- Clamps the shin cuff's fabric strap to an upright strut on a leg brace, and lets the cuff be reset by hand at different heights.
- Strut: 4 mm thick, with a 4.5 mm upright slot. Two M4 × 10 button screws, 24 mm apart, come through it from outside.
- Strap: 2 mm fabric, 48 mm high. Each screw passes through an 8 mm spacer, 1.5 mm thick, set in the strap.
- Inside the strap, two foam pads 10 mm thick leave a gap at least 21 mm wide. A thin lining and then the leg lie behind it, so nothing hard may reach through.
- Load: 340 N fore and aft on each side of the leg in use, 600 N at worst.
- Sweat, daily use; 50 pieces a year.

There's no room for a spanner between strap and leg, so the plate is itself the nut: two M4 threads, 24 mm apart, in one piece that can't turn.

The screw length sets the thickness. Of 10 mm, the strut takes 4 and the spacer 1.5, which leaves 4.5 mm in the plate. At 5 mm thick, the screw ends half a millimetre below the inner face and never touches the lining. The plate also stays well inside the 10 mm pads.

It's 12 mm wide, so it drops into the gap between the pads, and 38 mm long, so it stays 5 mm inside the strap's edges at top and bottom. The corners have a 4 mm radius to spare the fabric.

I mill it from 7075, because threads only 4.5 mm deep that are undone often need a hard alloy. Anodising keeps sweat off it.

The part in FreeCAD (millimetres):

```python
"""Cuff plate. Clamps the strap to the strut, sunk between the pads."""

import FreeCAD as App
import Part
from FreeCAD import Vector

CUFF_SCREWS = (290, 314)
CUFF_PLATE = (12, 38, 5)
CUFF_PLATE_V = sum(CUFF_SCREWS) / 2
CUFF_PLATE_HOLES = [(0, v - CUFF_PLATE_V) for v in CUFF_SCREWS]

width, length, thickness = CUFF_PLATE
plate = Part.makeBox(width, length, thickness, Vector(-width / 2, -length / 2, 0))
corners = [e for e in plate.Edges if e.BoundBox.ZLength > thickness / 2]
plate = plate.makeFillet(4, corners)

for x, y in CUFF_PLATE_HOLES:
    plate = plate.cut(Part.makeCylinder(4 / 2, thickness + 2, Vector(x, y, -1)))

result = plate
Part.show(result)
```
